The vial wheel of a laboratory sampler needs a cap that clamps it to its hub and gives the hand something to turn it by.

Take the wheel's top face as z = 0 and measure angles from the middle of its open sector. Below lie the wheel's 2.5 mm disc and a 4.5 mm hub flange with M3 threads at radius 23, at 32.7, 152.7 and 272.7 degrees. The hub's boss, 20 mm across, rises to z = 11.

Vials, 12 mm across, and bottles, 15 mm across, stand at radius 65.5, up to 15 mm high, the first and the last 32.7 degrees from the sector's middle, and fingers must reach them. At plus and minus 23.2 degrees the wheel has upright walls, 2 mm thick and 8.5 high, from radius 52.5 to 75.2. Mark and guard these edges so that nobody puts a vial into the gap, but keep a 40 mm circle free at radius 65.5 in its middle.

A fixed floor hangs at z = 65, and the screws must be reachable below it. Solvent drips on the cap. 4,000 a year.

The cap is a hollow cone in PP-GF30, which stands the solvents, with walls of about 2 mm. Moulding gives knob, lobes, sleeves and fins in one piece.

Three sleeves run down to the wheel's face and take M3 x 30 screws, so the clamping force goes straight into the hub and not through the thin shell. The screw heads sit on three lobes at z = 21.5, which leaves about 42 mm below the fixed floor for a key. The knob rises to 24.5, and the lobes give fingers an edge to push.

The top has no holes but the screws', which run down inside the sleeves. Any other would let dripped solvent into the hollow, where it can creep down round the hub's boss.

The brim ends at radius 52, so there is about 6 mm between it and the bottles. It is thicker than the cone's walls, 2.5 mm at its edge and 4 at the cone, so it cools more slowly and may sink a little.

Two fins, 2.3 mm thick and 17 high, stand over the wheel's end walls and mark the gap. A skirt on each hangs on the gap's side of the wall, 0.3 mm clear of it. Skirt and fin stay more than 22 mm from the sector's middle at radius 65.5. The core rises under the fins to leave room for the walls.

The model, in CadQuery:

```python
"""Turret cap."""

import math
import cadquery as cq

WALL = 2.5  # from the knob's top down to the hollow
DRAFT = 0.6  # mouldings, degrees
SEAM = 0.3  # between each skirt and the turret's end wall
THIN_ROOT_R = 1
RIB_ROOT_R = 0.8
TURRET_R = 75
POCKET_PITCH = 360 / 22
FIRST_POCKET = 2 * POCKET_PITCH  # from the middle of the open sector
OPEN_HALF = 23.2
END_WALL_UP = 8.5
THIN = 2  # walls of the turret and its cap
CAP_TOP_R, CAP_TOP_H, CAP_CONE_R, CAP_CONE_H, CAP_RING_R = 33, 19, 43, 11, 52
KNOB_R0, KNOB_R1, KNOB_H, LOBE_H, LOBE_W = 17, 11.5, 24.5, 21.5, 15
FIN_H, CAP_GAP, KNOB_DIMPLE_D = 17, 1, 8
LEDGES_R, LEDGE_W, LEDGE_H, SKIRT_R, SKIRT_Z = ((41, 58.5), (68.5, TURRET_R)), 3, 10.5, 59, 3  # each fin has two ledges beside its pocket, and a skirt over its end wall
LEDGE_RISE = 2  # their tops slope up to the fin
CAP_SCREW_R = 23
CLEAR_M3 = 3.4


def polar(r, angle):
    return r * math.cos(math.radians(angle)), r * math.sin(math.radians(angle))


def about_z(body, turn):
    return body.rotate((0, 0, 0), (0, 0, 1), turn)


def turned(*points, arc=360, start=0):
    """A profile in r, z revolved about z."""
    return about_z(cq.Workplane("XZ").polyline(points).close().revolve(arc, (0, 0), (0, 1)), start)


def oblong(z, u0, u1, v0, v1, height, taper=0):
    """A block standing on z; with a taper it narrows on its way up."""
    base = cq.Workplane("XY", origin=(0, 0, z)).moveTo((u0 + u1) / 2, (v0 + v1) / 2).rect(u1 - u0, v1 - v0)
    return base.extrude(height, taper=taper) if taper else base.extrude(height)


def lobes(z, width, height, reach):
    lobe = cq.Workplane("XY", origin=(0, 0, z)).moveTo((reach + 4) / 2, 0).slot2D(reach - 4, width).extrude(height, taper=35)
    return [about_z(lobe, FIRST_POCKET + 120 * k) for k in range(3)]


def turret_cap_skin():
    skin = turned((0, CAP_GAP), (CAP_CONE_R + 0.5, CAP_GAP), (CAP_CONE_R, CAP_CONE_H), (CAP_TOP_R, CAP_TOP_H), (KNOB_R0, CAP_TOP_H),
                  (KNOB_R1, KNOB_H), (KNOB_R1 - 2, KNOB_H), (KNOB_R1 - 3, KNOB_H - 0.5), (KNOB_DIMPLE_D / 2, KNOB_H - 0.5), (KNOB_DIMPLE_D / 2 - 0.5, KNOB_H - 0.9), (0, KNOB_H - 0.9))
    skin = skin.edges().filter(lambda e: e.geomType() == "CIRCLE" and round(e.radius(), 1) in (CAP_CONE_R, CAP_TOP_R, KNOB_R1)).fillet(1)
    skin = skin.union(turned((CAP_CONE_R - 1, CAP_GAP), (CAP_RING_R, CAP_GAP), (CAP_RING_R, 3.5), (CAP_CONE_R - 1, 5.2), start=OPEN_HALF, arc=360 - 2 * OPEN_HALF))  # brim
    skin = skin.edges().filter(lambda e: e.geomType() == "CIRCLE" and abs(e.radius() - CAP_CONE_R - 0.3) < 0.1).fillet(THIN_ROOT_R)
    for lobe in lobes(CAP_TOP_H, LOBE_W, LOBE_H - CAP_TOP_H, CAP_TOP_R - 2):
        skin = skin.union(lobe)
    skin = skin.edges().filter(lambda e: abs(e.Center().z - CAP_TOP_H) < 0.01 and e.Length() < CAP_TOP_R).fillet(THIN_ROOT_R)  # roots of knob and lobes
    profile = (
        cq.Workplane("XZ")
        .polyline([(0, 0), (80, 0), (80, FIN_H - 10), (TURRET_R - 6, FIN_H + 1), (0, FIN_H + 1)])
        .close()
        .extrude(5, both=True)
    )
    for turn in (-OPEN_HALF, OPEN_HALF):  # fins over the turret's end walls
        fin = oblong(CAP_GAP, CAP_TOP_R, TURRET_R + 0.3, -1.15, 1.15, FIN_H - CAP_GAP, DRAFT)
        for r0, r1, width in (*[(*ledge, LEDGE_W) for ledge in LEDGES_R], (SKIRT_R, TURRET_R, -LEDGE_W)):
            reach = math.copysign(1, turn) * width
            ledge = oblong(CAP_GAP, r0, r1, *sorted((0, reach)), LEDGE_H + LEDGE_RISE - CAP_GAP, DRAFT)
            slope = (
                cq.Workplane("YZ")
                .polyline([(-reach, 0), (2 * reach, 0), (2 * reach, LEDGE_H - LEDGE_RISE), (-reach, LEDGE_H + 2 * LEDGE_RISE)])
                .close()
                .extrude(TURRET_R + 1)
            )
            fin = fin.union(ledge.intersect(slope))
        skin = skin.union(about_z(fin.intersect(profile), turn))
    return skin


screws = [polar(CAP_SCREW_R, FIRST_POCKET + 120 * k) for k in range(3)]
under = CAP_TOP_H - THIN
room = turned((0, 0), (CAP_CONE_R - THIN + 0.3, 0), (CAP_CONE_R - THIN, CAP_CONE_H - 1), (CAP_TOP_R - 0.7, under), (KNOB_R0 - 0.8, under), (KNOB_R1 - 0.3, KNOB_H - WALL), (0, KNOB_H - WALL))
room = room.edges().filter(lambda e: e.geomType() == "CIRCLE" and e.Center().z > 1 and abs(e.radius() - KNOB_R0) > 1).fillet(THIN_ROOT_R)
for lobe in lobes(under, LOBE_W - 1.2, LOBE_H - CAP_TOP_H, CAP_TOP_R - 2.6):
    room = room.union(lobe.faces(">Z").edges().fillet(THIN_ROOT_R))
room = room.cut(cq.Workplane("XY").pushPoints(screws).circle(6.6 / 2).extrude(LOBE_H, taper=-DRAFT))
lobe_top = under + LOBE_H - CAP_TOP_H
room = room.edges().filter(lambda e: e.geomType() == "CIRCLE" and abs(e.Center().z - lobe_top) < 0.01 and e.radius() < 4).fillet(RIB_ROOT_R)
for turn in (-OPEN_HALF, OPEN_HALF):  # each fin clears its end wall
    way = math.copysign(1, turn)
    clearance = oblong(0, CAP_RING_R + 0.1, 80, *sorted((-way * (THIN / 2 + SEAM), way * 5)), END_WALL_UP + 0.5, DRAFT)
    clearance = clearance.union(oblong(0, CAP_RING_R + 0.1, 80, -5, 5, SKIRT_Z))
    room = room.union(about_z(clearance, turn))

cap = turret_cap_skin().cut(room)
cap = cap.union(cq.Workplane("XY").pushPoints(screws).circle(6.6 / 2).extrude(2, taper=-DRAFT))  # the three sleeves clamp the turret on its hub
clear_r = CLEAR_M3 / 2 + LOBE_H * math.tan(math.radians(DRAFT))  # at the sleeves' feet
cap = cap.cut(cq.Workplane("XY").pushPoints(screws).circle(clear_r).extrude(LOBE_H, taper=DRAFT))

result = cap
```
